This is the carriage that carries a turning gripper across a gantry bridge. Origin: turn axis; y is travel, ±450.

- Below: four rail blocks at x = -216.25 and 423.75, y = ±130, each with M5 threads 32 (x) by 36 (y) apart. They are bedded to the carriage in 2 mm of epoxy, so its underside needs no milling.
- Below: the turn housing, bore 180, six M8 on a 200 circle. Its motor rises through the carriage, within 65 of the axis.
- Below: the drive belt's dog, a 6.35 mm steel plate on edge, welded on at x = 265 to 271, y = ±80. It pulls along y with up to 1.2 kN.
- Above: a valve bank at (-131.25, 350), M6, 130 apart in x; its cover, M6, 220 x 276; a cable arm, M6, at x = -222.25, y = 35 and 65.
- Nine hoses and leads pass down near (-136, 160).
- End bumpers at x = 423.75 touch the carriage at y = ±180 with about 6.5 kN.
- A fixed sensor below, at x = -126, y = 880 from mid-travel, must trip near 430 of travel, not before 385.

About 1.5 kN hangs at the axis. 40 a year.

All the interfaces lie in one plane, so a single 12.7 mm S235 plate, laser-cut, drilled and tapped, joins them.

The main field is 735 x 360 mm. Its edges at y = ±180 are also the bumpers' targets. A tongue 290 mm wide runs on to y = 505 under the valves.

The opening on the axis is 168 mm. The motor passes through it, and a ledge stays over the housing's wall. Housing and blocks get clearance holes, the parts on top get M6 threads, and the hoses get a 64 x 24 slot.

The tongue alone would trip the sensor at 880 - 505 = 375 mm of travel, which is too early. A notch 60 wide, cut back to y = 450, moves that to 430 mm.

Bending is greatest at the axis: 1500 x 216 x 424/640 = 215 N m. On the 192 mm beside the opening that gives 42 MPa. A 240 x 70 slot takes out 1.6 kg.

The model, in build123d:

```python
"""Cross plate. The cross carriage; its origin is the turn axis."""

import math
from build123d import *

UP = (0, 0, 1)
SIDES = (-1, 1)  # front, rear
T13 = 12.7
CLEAR = {4: 4.5, 5: 5.5, 6: 7, 8: 9, 12: 13.5, 14: 15.5, 16: 18, 20: 22}
BRIDGE_BEAM = 80
RAIL_BLOCK_HOLES = (36, 32)
BRIDGE_X = 3180
BRIDGE_L = 720
CROSS_XS = tuple(BRIDGE_X + s * (BRIDGE_L - BRIDGE_BEAM) / 2 for s in SIDES)
CARRIAGE_XS, CARRIAGE_HALF, CARRIAGE_BLOCK_Y = (2800, 3535), 180, 130
VALVE_COVER, VALVE_COVER_HOLES = (280, 240, 215), (220, 276)
VALVE_X, VALVE_Y, VALVE_HOLES = 2945, 350, 130
TOW_X = 2810
TOW_Y = 50
TOW_HOLES = (44, 30)
HOSE_HOLE = (2940, 160)
ROLLER_CHAIN = 12.7
ROLLER_PITCH = 7.5 * ROLLER_CHAIN
TABLE_ROLLER_XS = [2600 + k * ROLLER_PITCH for k in range(10)]
HEAD_X = TABLE_ROLLER_XS[5]
HOUSING_BORE = 180
HOUSING_CIRCLE = 200
SENSOR_AXIS = 50


def pair(span, x=0, y=0, z=0):
    return [(x + s * span / 2, y, z) for s in SIDES]


def four(span_x, span_y, x=0, y=0, z=0):
    return [(x + a * span_x / 2, y + b * span_y / 2, z) for a in SIDES for b in SIDES]


def polar(r, angle, z=0):
    return r * math.cos(math.radians(angle)), r * math.sin(math.radians(angle)), z


def circle(d, count, z=0, first=0):
    return [polar(d / 2, first + k * 360 / count, z) for k in range(count)]


def outline(points):
    """A face through (x, y, corner radius) points."""
    with BuildSketch() as sketch:
        with BuildLine():
            Polyline(*[p[:2] for p in points], close=True)
        make_face()
        for x, y, r in (p for p in points if len(p) > 2 and p[2]):
            fillet(sketch.vertices().sort_by_distance((x, y, 0))[0], r)
    return sketch.sketch


def plate(t, points, holes=(), slots=()):
    """Flat plate on z = 0; holes are (diameter, places), slots (length, width, angle, places)."""
    with BuildPart() as sheet:
        with BuildSketch():
            add(outline(points))
            for d, spots in holes:
                with Locations(*[p[:2] for p in spots]):
                    Circle(d / 2, mode=Mode.SUBTRACT)
            for length, width, angle, spots in slots:
                with Locations(*[p[:2] for p in spots]):
                    SlotOverall(length, width, rotation=angle, mode=Mode.SUBTRACT)
        extrude(amount=t, dir=UP)
    return sheet.part


left, right = (x - HEAD_X for x in CARRIAGE_XS)
valve_x, rear = VALVE_X - HEAD_X, VALVE_Y + VALVE_COVER[1] / 2 + 35
step = 2 * valve_x - left
points = [(left, -CARRIAGE_HALF, 8), (right, -CARRIAGE_HALF, 8), (right, CARRIAGE_HALF, 8), (step, CARRIAGE_HALF, 20), (step, rear, 8), (left, rear, 8)]
blocks = [p for x in CROSS_XS for s in SIDES for p in four(*RAIL_BLOCK_HOLES[::-1], x - HEAD_X, s * CARRIAGE_BLOCK_Y)]
tow = [(TOW_X + TOW_HOLES[0] - HEAD_X, TOW_Y + s * TOW_HOLES[1] / 2) for s in SIDES]
tapped = four(*VALVE_COVER_HOLES, valve_x, VALVE_Y) + pair(VALVE_HOLES, valve_x, VALVE_Y) + tow

result = plate(T13, points, [(HOUSING_BORE - 12, [(0, 0)]), (CLEAR[8], circle(HOUSING_CIRCLE, 6)), (CLEAR[5], blocks), (6, tapped)],
             [(64, 24, 0, [(HOSE_HOLE[0] - HEAD_X, HOSE_HOLE[1])]), (240, 70, 90, [(190, 0)]),
              (110, 60, 90, [(CROSS_XS[0] + BRIDGE_BEAM / 2 + SENSOR_AXIS - HEAD_X, rear)])])  # the limit sensor trips at this notch's end
```
